Design the valve body of a suction pool cleaner, in which a loose wedge shuts two pipes in turn as 4 m³/h flows up through it. The datum lies midway between the pipes' entries, z up the pipes, x toward the lower one, all leaning 45 degrees: the 32 mm pipes stand at x = ±22 and are bonded in; the wedge pivots at z = -46 on a 7.2 mm apex radius, has 30 degrees between its faces, reaches 70 mm, is 29.4 mm wide at its end and swings 8 degrees each way; a base with a 57 mm wide hood is bonded in from z = -123, its flange level and 119 mm plumb below the datum; a strap plugs in along x = 50 with a 4.6 mm thick stem from x = 46 to 53.7, fingers on it that reach out to x = 42.3, and two barbs, 22 mm across, at z = -67; a cover's heels hook on near x = 39, z = -118, their inner faces at y = ±36.5. Expect a 100 N pull along the pipes, sun and pool water; 30,000 a year.

The wedge sets the chamber: 15 degrees of half angle plus 8 of swing put each seat at 23 degrees to the pipes. The chamber is 29 mm wide at the apex and nearly 31 at the wedge's end. Each port tapers to about 24.6 mm where the pipe's axis meets the seat, which leaves ledges about 2.5 mm wide as stop and seal. A flat in each port keeps a full wall round the apex notch.

I choose ASA for sun and bonding, moulded in one piece in a tool that parts in the plane of the pipes, with cores drawn up the sockets and down the chamber. The sockets are 28 mm deep, so each pipe has 2,800 mm² of bond against 100 N and the constant hammering.

The sides are cored out between 13 louvres, down to the chamber's walls, to avoid thick sections. Two level fins with closed slots take the strap's stem, and a square ledge under the upper one holds its barbs. Small lugs catch the cover's heels.

The model, in CadQuery:

```python
"""Body."""

import cadquery as cq
from math import cos, radians, sin, tan

DRAFT = 1  # degrees, on moulded faces
CORE_DRAFT = 0.6  # in bores and on deep ribs
WALL = 2.5
CEMENT = 0.1  # bond line
PLAY = 0.3  # between mouldings that move or click together
LEAD_IN = 0.6
FAR = 150  # reach of a cutter that runs clear of its piece
LEAN = 45
MOUTH_X, MOUTH_Z = 104, 143
TUBES = cq.Location((MOUTH_X, 0, MOUTH_Z), (0, 1, 0), 90 - LEAN)
FLOOR = TUBES.inverse  # the floor's frame, seen from the tubes
TUBE_D = 32
TUBE_PITCH = 44
SOCKET_D = 39
SOCKET_DEPTH = 28
PIVOT_Z = -46  # the flapper's apex
VEE_ANGLE = 23  # each seat against the tubes
VEE_R = 10.5  # outside, round the apex
SEAT_R = 7.2  # from the pivot to each seat
ROOF_X, ROOF_WALL = -37.4, 3  # the upper wall runs on under the nose shell
CHAMBER_HALF = 14.5  # at the apex; little wider than the ports, so that the seats are narrow ledges
SHOULDER_Z, LIP_Z = -123, -135  # lap over the foot's hood
LIP_HALF = 31.4
PANEL_HALF, PANEL_FRAME, PANEL_DEPTH, PANEL_EDGE_R = 33, 4, 4, 2.8
PANEL_FLOOR = 18  # between the louvres the panels are cored out down to the chamber's walls
LOUVRES, LOUVRE_PITCH, LOUVRE_Z = 13, 5.4, -45
LOUVRE_ROOT, LOUVRE_TIP, LOUVRE_TOP = 2.4, 1.4, 32
DUCT_TOP_Z, DUCT_KNEE, DUCT_END_Z, DUCT_END_D = -26, (17.7, -41), -112, 28.6
PORT_TOP_D, PORT_END_D = 30.8, 20.6
NOTCH_HALF, NOTCH_LIP_Z = 10.2, -49  # a flat in each port leaves the notch a full wall, which ends in a blunt lip
WEB_HALF, WEB_BLEND_R, WEB_DEPTH = 9, 10, 26
WEB_POCKET = (6.2, 12.4)
BRACKET_FINS = ((63.5, 109), (50.5, 96))  # height above the floor and tip of each
BRACKET_T, BRACKET_HALF, BRACKET_R, BRACKET_ROOT_X = 3.2, 17, 14, 54
CATCH_X, CATCH_SIZE = 48, 3.7  # lugs that hold the nose shell's heels down
CATCH_STEP = 1.8  # under each lug; the springy heel bears on it sideways
NOSE_BARB = 1.2  # reach of these lugs over the heels
FLANGE_TOP = 24
THROAT_HALF = 26.3
BOSS_Z = 12
NOSE_BASE = 15
NOSE_HALF, NOSE_TUMBLE = 39.6, 2.2  # half width at the base; lean of the sides
HEEL_TOP = 31.5
STRAP_LOW_X = 50
STRAP_T = 3.8
LOW_ARMS = (-37, -75)
STEM_HALF = 2.3
NOTCH_Y = 8.6
ARM_RAMP = 6
LEDGE_Z, LEDGE_SIDES, LEDGE_HALF = -66.7, (47, 53.5), 13  # a pad under the upper bracket fin, square to the pull on the barbs
STEM_SIDES, STEM_TOP, SLOT_Z = (46, 53.7), -55, -92  # of the strap's stem; where its slot ends
FINGER_X = 42.3


def slope(angle):
    return tan(radians(angle))


def drafted(profile, half, taper=DRAFT):
    """A profile in the parting plane, drawn out to both sides with draft."""
    return profile.extrude(half, both=True, taper=taper)


def side_profile(*points):
    return cq.Workplane("XZ").polyline(points).close()


def blade(tip, reach, taper=DRAFT):
    """A drafted plate about z = 0, whose thickness is tip at y = reach on both sides."""
    root = tip + 2 * reach * slope(taper)
    return (
        cq.Workplane("YZ")
        .polyline([(-reach, -tip / 2), (0, -root / 2), (reach, -tip / 2), (reach, tip / 2), (0, root / 2), (-reach, tip / 2)])
        .close()
        .extrude(FAR, both=True)
    )


def turned(*points):
    """A body of revolution about z, from its points as radius, z."""
    return cq.Workplane("YZ").polyline(points).close().revolve(360, (0, 0, 0), (0, 1, 0))


def vee(radius, end_z, roof_x, roof_draft=0, y=0):
    """The V round the flapper's pivot; its upper side turns parallel to the tubes at roof_x."""
    angle = radians(VEE_ANGLE)
    x, z = radius * cos(angle), PIVOT_Z + radius * sin(angle)
    end_x = x + (z - end_z) * tan(angle)
    knee_z = z - (-roof_x - x) / tan(angle)
    return (
        cq.Workplane("XZ", origin=(0, y, 0))
        .moveTo(-x, z)
        .threePointArc((0, PIVOT_Z + radius), (x, z))
        .lineTo(end_x, end_z)
        .lineTo(roof_x - (knee_z - end_z) * slope(roof_draft), end_z)
        .lineTo(roof_x, knee_z)
        .close()
    )


def tube_places(z=0):
    return [(side * TUBE_PITCH / 2, 0, z) for side in (-1, 1)]


def nose_half(z, wall=0):
    return NOSE_HALF - wall - (z - NOSE_BASE) * slope(NOSE_TUMBLE)


def panel_recess():
    """The recess of one louvred panel, which widens outwards."""
    frame_r = VEE_R - PANEL_FRAME - PANEL_HALF * slope(DRAFT)
    recess_end = SHOULDER_Z + WALL

    def core_outline(y):
        grow = (y - PANEL_FLOOR) * slope(DRAFT)
        return vee(frame_r + grow, recess_end - grow, ROOF_X + PANEL_FRAME + 1 - grow, y=y).val()

    def lip_outline(y):
        grow = (y - LIP_HALF) * slope(2 * DRAFT)
        left = ROOF_X + PANEL_FRAME + 2 - grow
        low, high = LIP_Z - 1 - grow, recess_end + 1 + grow
        apex_x = (frame_r - 1 + grow) / cos(radians(VEE_ANGLE))
        low_x, high_x = (apex_x + (PIVOT_Z - z) * slope(VEE_ANGLE) for z in (low, high))
        return cq.Wire.makePolygon([(left, y, low), (low_x, y, low), (high_x, y, high), (left, y, high)], close=True)

    louvre = [
        (PANEL_FLOOR - 1, -LOUVRE_ROOT / 2),
        (LOUVRE_TOP, -LOUVRE_TIP / 2),
        (LOUVRE_TOP, LOUVRE_TIP / 2),
        (PANEL_FLOOR - 1, LOUVRE_ROOT / 2),
        (PANEL_FLOOR - 1, -LOUVRE_ROOT / 2),
    ]
    louvres = (
        cq.Workplane("YZ")
        .placeSketch(cq.Sketch().push([(0, LOUVRE_Z - k * LOUVRE_PITCH) for k in range(LOUVRES)]).polygon(louvre))
        .extrude(FAR, both=True)
    )
    core = cq.Solid.makeLoft([core_outline(PANEL_FLOOR), core_outline(PANEL_HALF + PANEL_DEPTH)], True)
    lip = cq.Solid.makeLoft([lip_outline(LIP_HALF), lip_outline(LIP_HALF + PANEL_DEPTH)], True)
    return cq.Workplane(obj=core).cut(louvres).union(lip)


def body_skin():
    panel = panel_recess()
    blend_y = WEB_HALF + WEB_BLEND_R
    blends = cq.Workplane("XY").pushPoints([(0, -blend_y), (0, blend_y)]).circle(WEB_BLEND_R).extrude(-2 * WEB_DEPTH)
    web = (
        cq.Workplane("XY")
        .rect(TUBE_PITCH / 2, blend_y * 1.5)
        .extrude(-2 * WEB_DEPTH)
        .cut(blends)
        .intersect(blade(2 * WEB_DEPTH - 1, blend_y, 2 * DRAFT))
    )
    # valve chamber with its two louvred panels
    skin = (
        drafted(vee(VEE_R, LIP_Z, ROOF_X), PANEL_HALF)
        .edges()
        .filter(lambda e: abs(abs(e.Center().y) - PANEL_HALF) < 0.01 and e.Center().z > LIP_Z + 1)
        .fillet(PANEL_EDGE_R)
        .cut(panel)
        .cut(panel.mirror("XZ"))
    )
    # sockets, ducts and the web between them
    duct = turned((0, DUCT_END_Z), (DUCT_END_D / 2, DUCT_END_Z), DUCT_KNEE, (SOCKET_D / 2, DUCT_TOP_Z), (SOCKET_D / 2, 0), (0, 0))
    for place in tube_places():
        skin = skin.union(duct.translate(place))
    skin = skin.union(web).union(
        cq.Workplane("XY", origin=(0, 0, PIVOT_Z)).box(TUBE_PITCH / 2, WALL, -PIVOT_Z - 1, centered=(True, True, False))
    )
    # bracket fins for the strap
    for height, tip in BRACKET_FINS:
        fin = (
            cq.Workplane("XY", origin=(BRACKET_ROOT_X, 0, 0))
            .box(tip - BRACKET_ROOT_X, 2 * BRACKET_HALF, 2 * BRACKET_T, centered=(False, True, True))
            .edges("|Z and >X")
            .fillet(BRACKET_R)
            .intersect(blade(BRACKET_T - 2 * (BRACKET_HALF + 1) * slope(DRAFT), BRACKET_HALF + 1))
        )
        skin = skin.union(fin.translate((0, 0, height)).val().moved(FLOOR))
    front, back = LEDGE_SIDES
    skin = skin.union(
        drafted(side_profile((front, LEDGE_Z), (back, LEDGE_Z), (back, LEDGE_Z + back - front)), LEDGE_HALF, CORE_DRAFT)
    )
    # catches for the nose shell, with a lead-in on top
    catch_y = nose_half(HEEL_TOP, WALL) + NOSE_BARB
    catch_z = HEEL_TOP  # its draft leaves the play at the tip
    step = (
        cq.Workplane("ZX", origin=(CATCH_X, PANEL_FLOOR, catch_z))
        .rect(2 * CATCH_STEP, CATCH_SIZE)
        .extrude(catch_y - NOSE_BARB - PANEL_FLOOR, taper=DRAFT)
    )
    catch = (
        cq.Workplane("ZX", origin=(CATCH_X, PANEL_FLOOR, catch_z + CATCH_SIZE / 2))
        .rect(CATCH_SIZE, CATCH_SIZE)
        .extrude(catch_y - PANEL_FLOOR, taper=DRAFT)
        .faces(">Y")
        .edges(">Z")
        .chamfer(NOSE_BARB + PLAY)
        .union(step)
    )
    return skin.union(catch.val().moved(FLOOR)).union(catch.mirror("XZ").val().moved(FLOOR))


def hood_half(z):
    return THROAT_HALF + WALL - (z - BOSS_Z) * slope(CORE_DRAFT)


def body_chamber():
    """The room of the flapper, the lap for the foot's hood, and what the foot's flange cuts off."""
    end_z = LIP_Z - 25
    chamber = vee(SEAT_R, end_z, ROOF_X + ROOF_WALL, CORE_DRAFT).extrude(PANEL_HALF, both=True)
    top_z = PIVOT_Z + VEE_R
    end_half = CHAMBER_HALF + (top_z - end_z) * slope(CORE_DRAFT)
    low, high = (hood_half(z) + CEMENT for z in (0, FAR))
    hood_sides = (
        cq.Workplane("YZ")
        .polyline([(-low, 0), (low, 0), (high, FAR), (-high, FAR)])
        .close()
        .extrude(FAR, both=True)
    )
    lap = chamber.cut(
        cq.Workplane("XY", origin=(0, 0, SHOULDER_Z)).box(2 * FAR, 2 * FAR, FAR, centered=(True, True, False))
    ).intersect(hood_sides.val().moved(FLOOR))
    flange = cq.Workplane("XY", origin=(0, 0, FLANGE_TOP - FAR)).box(FAR, FAR, FAR, centered=(True, True, False))
    sole = (
        cq.Workplane("XY", origin=(-ROOF_X - 2 * ROOF_WALL, 0, end_z))
        .box(FAR, FAR, FAR, centered=(False, True, False))
        .intersect(flange.val().moved(FLOOR))
    )
    notch = cq.Workplane("XZ", origin=(0, 0, PIVOT_Z)).circle(SEAT_R + PLAY).extrude(PANEL_HALF, both=True)
    # the ends of its lips
    lips = cq.Workplane("XY", origin=(0, 0, NOTCH_LIP_Z - SEAT_R)).box(
        2 * NOTCH_HALF + PLAY, PORT_TOP_D / 2, SEAT_R, centered=(True, True, False)
    )
    sides = (
        cq.Workplane("YZ")
        .polyline([(-end_half, end_z), (end_half, end_z), (CHAMBER_HALF, top_z), (-CHAMBER_HALF, top_z)])
        .close()
        .extrude(FAR, both=True)
    )
    return chamber.union(notch).union(lips).intersect(sides).union(lap).union(sole)


def body_bores():
    """Both sockets with their ports, and the pocket that cores out the web."""
    bottom_r = TUBE_D / 2 + CEMENT / 2
    mouth_r = bottom_r + SOCKET_DEPTH * slope(CORE_DRAFT)
    bore = turned((0, DUCT_END_Z), (PORT_END_D / 2, DUCT_END_Z), (PORT_TOP_D / 2, -SOCKET_DEPTH), (bottom_r, -SOCKET_DEPTH),
                  (mouth_r, -LEAD_IN), (mouth_r + LEAD_IN, 0), (mouth_r + LEAD_IN, 1), (0, 1))
    left, right = tube_places()
    flat = [((TUBE_PITCH - TUBE_D) / 2, -SOCKET_DEPTH - 1), (NOTCH_HALF, PIVOT_Z + WALL), (NOTCH_HALF + (PIVOT_Z - DUCT_END_Z) * slope(CORE_DRAFT), DUCT_END_Z)]
    flats = side_profile(*flat, *[(-x, z) for x, z in flat[::-1]]).extrude(PANEL_HALF, both=True)
    pocket = (
        cq.Workplane("XY", origin=(0, 0, 1))
        .placeSketch(cq.Sketch().rect(*WEB_POCKET).vertices().fillet(1.5))
        .extrude(WALL - WEB_DEPTH - 1, taper=CORE_DRAFT)
    )
    return bore.translate(left).union(bore.translate(right)).cut(flats).union(pocket)


def slot(x, length, width, low_z, high_z):
    """A rectangular slot that widens upwards with draft."""
    grow = 2 * (high_z - low_z) * slope(CORE_DRAFT)
    return (
        cq.Workplane("XY", origin=(x, 0, low_z))
        .rect(length, width)
        .workplane(offset=high_z - low_z)
        .rect(length + grow, width + grow)
        .loft(ruled=True)
    )


def body_slots():
    """The closed slots in the bracket's fins: through both for the strap's stem, and across the upper one for its arms."""
    front, back = FINGER_X - PLAY / 2, STEM_SIDES[1] + PLAY / 2
    stem = slot((front + back) / 2, back - front, 2 * STEM_HALF + PLAY, SLOT_Z, STEM_TOP)
    arms = slot(STRAP_LOW_X, STRAP_T + CEMENT, 2 * NOTCH_Y + CEMENT, LOW_ARMS[1] + ARM_RAMP, STEM_TOP)
    return stem.union(arms)


def make_body():
    return body_skin().cut(body_chamber()).cut(body_bores()).cut(body_slots())


result = make_body()
```
